The main brush roller of a robot vacuum needs a core that holds its four sweeping strips and turns them.

Sizes are from the roller's axis. Two rubber blades and two bristle strips alternate, 90 degrees apart. Each has a wedge-shaped foot: 4.5 mm wide at its base, 8.05 mm from the axis, narrowing to 2.9 at 10.2 mm. The strips slide in from the end, so that worn ones can be changed in production or repair, and must not pull out sideways. Their tips sweep 40 mm.

At each end an end cap enters by a square plug, 10.66 mm across and 8 long, with 1 mm corners, and is held by its fit. The caps' flanges are 164 mm apart and 24 mm in diameter. One cap brings in the torque, 0.25 N m at the peak, at 1,100 rpm. Volume: 500,000 a year.

Every feature here runs the whole length: four undercut slots and a square hole. A mould would need 164 mm cores with draft, and the strips would then be loose at one end. An extruded profile has the same section throughout and only needs sawing. At 82 km a year the die is soon paid for. ABS extrudes cleanly and is stiff.

The slots are 4.8 mm wide at the floor and 3.2 at the mouth, which leaves 0.15 mm on each side of a foot. They sit over the flats of the square hole, where the wall between the two is 2.5 mm. Over the square's corners there is 3.2 mm.

The hole is 11.0 mm across, with two thin ribs on each side that measure 10.4 over their tips. The plugs crush these ribs, so the caps grip and drive on all four sides. The ribs stand 3.8 mm off the middle of each side: at the peak, 0.25 N m over four of them is 16 N each. The outside is 22 mm: enough to close over the feet, inside the caps' flanges, with 9 mm of strip left free to bend.

Both fits allow for the die: extruded ABS varies by about 0.15 mm either way on sizes like these. A slot mouth of 3.0 mm could come out at 2.85 and jam on a foot of 2.9. This one is 3.05 at its narrowest, and at 3.35 it still holds a foot 4.5 wide. The room lets a spinning strip ride out by 0.4 mm, or 0.6 in the widest slot, which its free length takes by bending.

A plain hole of 10.6 mm, 0.06 less than the plugs, could come out at 10.75 and leave them 0.09 loose. Over the ribs' tips this one is 10.25 to 10.55 mm, so a plug always crushes them, by 0.11 to 0.41 mm across the pair. The flats behind them are at least 10.85 mm apart and stay clear of the plug.

CAD program (FreeCAD, mm):

```python
"""Roller core."""

import FreeCAD as App
import Part
from FreeCAD import Vector

ROLLER_X = (-72.5, 95.5)
CORE_D = 22.0
CORE_BORE = 11.0
BORE_RIBS = (10.4, 3.5, 4.1)  # across their tips; where a rib starts and ends, from the middle of its side


def outline(points):
    """A polygon."""
    corners = [Vector(x, y, 0) for x, y in points]
    return Part.Face(Part.makePolygon([*corners, corners[0]]))


CAP_T = 2.0
CORE_L = ROLLER_X[1] - ROLLER_X[0] - 2 * CAP_T
SLOT_MOUTH, SLOT_FOOT, SLOT_FLOOR = 3.2, 4.8, 8.0  # 0.3 wider than the strips' feet, as an extrusion varies by 0.15


def dovetail(less, reach, tip):
    """The outline of a slot along +x, out to reach, where it is tip wide; less shrinks it to the foot that slides in."""
    side = [(SLOT_FLOOR + less, SLOT_FOOT / 2 - less), (CORE_D / 2 - 0.8, SLOT_MOUTH / 2 - less), (CORE_D / 2 + 0.5, SLOT_MOUTH / 2 - less), (reach, tip / 2)]
    return [*side, *((x, -y) for x, y in side[::-1])]


def ribbed_bore():
    """The outline of the square hole, with two ribs on each side that the caps' plugs crush."""
    flat, (tips, near, far) = CORE_BORE / 2, BORE_RIBS
    tip = tips / 2
    side = [(flat, -flat), (flat, -far), (tip, -far), (tip, -near), (flat, -near), (flat, near), (tip, near), (tip, far), (flat, far)]
    return [*side, *((-y, x) for x, y in side), *((-x, -y) for x, y in side), *((y, -x) for x, y in side)]


def make_roller_core():
    length = Vector(0, 0, CORE_L)
    core = Part.makeCylinder(CORE_D / 2, CORE_L)
    bore = outline(ribbed_bore()).extrude(length)
    slot = outline(dovetail(0, CORE_D / 2 + 1, SLOT_MOUTH)).extrude(length)
    slots = [slot.rotated(Vector(0, 0, 0), Vector(0, 0, 1), angle) for angle in (0, 90, 180, 270)]
    return core.cut([bore, *slots])


result = make_roller_core()
Part.show(result)
```
